A helicopter servo with a 20 x 40 mm case needs its underside closed, 20,000 times a year, by a part that also shares the cable's exit and bears the foam that pushes the circuit board up. Taking z = 0 at the servo's underside, with the origin at its centre and y toward the cable, the case's joint face is at z = 2.5 and has an eight-sided recess above it, 15.4 x 37.6 mm with 3.8 mm corner cuts and 0.9 mm deep, whose first 0.5 mm is widened to 17.6 mm on the same diagonals for the board; four 2 mm screws with heads 3.8 mm across and 1.66 mm high enter from below at x = ±7.65, y = ±17.65 and may not stand out below z = 0. The board is 17 mm wide and reaches from y = -17 to y = 16, with corner cuts of 5 mm at the -y end and 4 mm at the +y end. Its underside is at z = 2.2 with pins down to z = 1.7, and a rubber cable neck of 5.6 x 5.4 mm, with a 6.8 mm wide flange inside the wall, is centred at z = 3.3 in the +y end.

The cover insulates live pins and has pockets on both faces, so it is injection moulded in PBT-GF30.

- The floor is 0.8 mm thick, which leaves 0.9 mm under the board's pins and 1.4 mm for the foam.
- The corners are cut back to a 0.8 mm flange. The screw heads seat there at z = 1.7 and end just above the underside.
- The cut has a 2.4 mm radius, 0.5 mm more than the head, so the head turns clear of the wall.
- Four lips near the screws stand 0.7 mm into the case's recess with 0.1 mm play a side. They locate the cover and leave the board's area free.
- The cable end keeps its full depth over a 9.2 mm width. Its 5.2 mm notch squeezes the rubber neck by 0.2 mm a side, and a 7 mm pocket behind it takes the flange.
- Outer walls lean 0.6° for the mould.

CAD program (CadQuery, mm):

```python
"""Bottom cover."""

import math
import cadquery as cq

WIDTH = 20
LENGTH = 40
BASE_Z = 2.5
DRAFT = 0.6
ROOT_R = 0.3  # inside corners of the mouldings
REBATE_W, REBATE_L, REBATE_CUT, REBATE_R = 17.6, 37.6, 4.9, 1.8  # the case's eight-sided recess at its widest, round the board
CASE_CHAMFER, CASE_WALL = 1.2, 1.5
BOARD_ROOM_W = 15.4
SCREW_W = 15.3
SCREW_L = 35.3
SCREW_CLEAR = 2.4
BASE_FLOOR, BASE_FLANGE, BASE_EDGE = 0.8, 0.8, 0.9
HEAD_ROOM_R = 2.4  # corners cut back for the screw heads
BELLY_L = 36.8  # the deep part of the cover stops short of the ends
BASE_ROOM_L, BASE_CUT, LIP_L, LIP_H, LIP_PLAY = 34.8, 5.4, 4.4, 0.7, 0.1
CRADLE_W, CRADLE_ROOM = 9.2, 7  # the grommet's lower third lies in the cover's end
NECK_W = 5.2
NECK_Y = LENGTH / 2 - CASE_WALL


def level(z):
    return cq.Workplane("XY", origin=(0, 0, z))


def screw_places():
    return [(sx * SCREW_W / 2, sy * SCREW_L / 2) for sx in (-1, 1) for sy in (-1, 1)]


def octagon(width, length, cut, radius=0):
    """A rectangle with its corners cut off at 45 degrees."""
    outline = cq.Sketch().rect(width, length).vertices().chamfer(cut).reset()
    if radius:
        outline = outline.vertices().fillet(radius).reset()
    return outline


def rebate_cut(width):
    """The corners of a narrower recess lie on the same diagonals."""
    return REBATE_CUT - (REBATE_W - width) / 2


def rebate(inset=0, width=REBATE_W):
    """The case's recess at the given width, or an outline parallel to it."""
    return octagon(width - 2 * inset, REBATE_L - 2 * inset, rebate_cut(width) - inset * (2 - math.sqrt(2)), REBATE_R - inset)


def base_skin():
    """The bottom cover's outside, up to the joint."""
    belly = (
        level(BASE_Z)
        .rect(WIDTH, BELLY_L)
        .extrude(-BASE_Z, taper=DRAFT)
        .faces("<Z")
        .edges()
        .fillet(BASE_EDGE)
    )
    flange = level(BASE_Z).placeSketch(octagon(WIDTH, LENGTH, CASE_CHAMFER)).extrude(-BASE_FLANGE, taper=DRAFT)
    cradle = (
        level(BASE_Z)
        .moveTo(0, LENGTH / 2 - LENGTH / 8)
        .rect(CRADLE_W, LENGTH / 4)
        .extrude(-BASE_Z, taper=DRAFT)
    )
    # the corners are cut back for the screw heads
    corners = (
        cq.Sketch()
        .rarray(SCREW_W + 2 * HEAD_ROOM_R, SCREW_L + 2 * HEAD_ROOM_R, 2, 2)
        .rect(4 * HEAD_ROOM_R, 4 * HEAD_ROOM_R)
        .reset()
        .vertices()
        .fillet(HEAD_ROOM_R)
        .reset()
    )
    head_room = level(BASE_Z - BASE_FLANGE).placeSketch(corners).extrude(-BASE_Z, taper=-DRAFT)
    screws = level(0).pushPoints(screw_places()).circle(SCREW_CLEAR / 2).extrude(BASE_Z)
    return belly.union(flange).union(cradle).cut(head_room).cut(screws)


room = (
    level(BASE_Z)
    .placeSketch(octagon(REBATE_W, BASE_ROOM_L, BASE_CUT, REBATE_R))
    .extrude(BASE_FLOOR - BASE_Z, taper=DRAFT)
    .faces("<Z")
    .edges()
    .fillet(ROOT_R)
)
cover = base_skin().cut(room)

# cradle for the grommet's neck and flange, widening from the floor to the joint
spread = 2 * (BASE_Z - BASE_FLOOR) * math.tan(math.radians(DRAFT))
for width, length, y in [
    (NECK_W, 4 * CASE_WALL, NECK_Y),
    (CRADLE_ROOM, 2 * CASE_WALL, NECK_Y - CASE_WALL),
]:
    cover = cover.cut(
        level(BASE_Z)
        .moveTo(0, y)
        .rect(width + spread, length + spread)
        .extrude(BASE_FLOOR - BASE_Z, taper=DRAFT)
    )

# four lips locate it in the case
lip_places = cq.Sketch()
for x, y in screw_places():
    lip_places = lip_places.push([(x, y)]).rect(8, LIP_L, math.copysign(45, x * y)).reset()
lips = (
    rebate(LIP_PLAY, BOARD_ROOM_W)
    .face(octagon(REBATE_W, BASE_ROOM_L, BASE_CUT, REBATE_R), mode="s")
    .face(lip_places, mode="i")
)
cover = cover.union(level(BASE_Z).placeSketch(lips).extrude(LIP_H, taper=5))

result = cover
```
